- Closes the rear of a servo motor and comes off for access to the resolver. Depths are measured forward from the motor's rear face.
- Recess in the motor: 61 square, corner radius 7, 3 deep. Nothing may stand out of the rear face.
- Opening in the recess floor: 56 diameter, widened to 60 for the first 1.15, where a 1.5 mm O-ring lies. The ring needs support on its inner side.
- Four M3 threads in the recess floor, on a 68 circle, on the diagonals.
- The turning shaft ends at depth 6.5.
- Splash-proof to IP64, knocks in handling, 3000 a year.

At this volume the lid can leave the die finished, so it is pressure die cast in A380 with no machining. Everything on it draws along one axis: 2° of draft on the edge, 4° on the ring, and cored countersinks.

The plate is 60.6 mm square and 3 mm thick, which fills the recess flush with 0.2 mm of play all round. Its flat inner face squeezes the O-ring from 1.5 to 1.15 mm, or 23%.

A ring 55.6 mm in diameter stands 2 mm forward. It centres the lid in the 56 mm opening and backs the O-ring. The shaft's end stays 3.5 mm from the plate. The ring's wall is 2.5 mm, close to the plate's thickness, which helps the metal fill and cool evenly.

Countersinks of 6.8 mm sink the M3 heads and leave 1.3 mm of straight hole beneath.

CAD program (CadQuery, mm):

```python
"""Lid. Die cast to size: a plate with a ring that centres it and backs the O-ring.

z points rearward along the motor's axis; the motor's rear face is at z = 182.
"""

from math import radians, tan
import cadquery as cq

LEAD = 0.5  # radius on the edges of the ring's tip; its inner root has twice that
DIAGONAL = 45
DRAFT = 2
REAR_Z = 182
REAR_ROOM_D = 56
LID_POCKET, LID_FILLET, LID_T, LID_PLAY = 61, 7, 3, 0.4
LID_Z = REAR_Z - LID_T
LID_SPIGOT_L = 2
LID_SPIGOT_WALL = 2.5
LID_SCREW_R = 34
CLEAR = {2.5: 2.9, 3: 3.4, 4: 4.5}


def turned(outline):
    """Revolves a closed outline of (diameter, z) about z."""
    half = cq.Workplane("XZ").polyline([(d / 2, z) for d, z in outline]).close()
    return half.revolve(360, (0, 0, 0), (0, 1, 0))


COUNTERSINK_D = 6.8
LID_SPIGOT_D = REAR_ROOM_D - LID_PLAY

lean, tip_z = 2 * LID_SPIGOT_L * tan(radians(2 * DRAFT)), LID_Z - LID_SPIGOT_L
bore = LID_SPIGOT_D - 2 * LID_SPIGOT_WALL

plate = cq.Sketch().rect(LID_POCKET - LID_PLAY, LID_POCKET - LID_PLAY).vertices().fillet(LID_FILLET)
lid = (
    cq.Workplane(cq.Plane(origin=(0, 0, REAR_Z), xDir=(1, 0, 0), normal=(0, 0, -1)))
    .placeSketch(plate)
    .extrude(LID_T, taper=DRAFT)
)
lid = lid.union(
    turned([(bore, LID_Z), (LID_SPIGOT_D, LID_Z), (LID_SPIGOT_D - lean, tip_z), (bore + lean, tip_z)])
)
lid = lid.faces("<Z").edges().fillet(LEAD)
lid = (
    lid.edges("%CIRCLE")
    .filter(lambda e: abs(e.radius() - bore / 2) < 0.01)
    .fillet(2 * LEAD)
)
lid = (
    lid.copyWorkplane(cq.Workplane("XY", origin=(0, 0, REAR_Z)))
    .polarArray(LID_SCREW_R, DIAGONAL, 360, 4)
    .cskHole(CLEAR[3], COUNTERSINK_D, 90)
)

result = lid
```
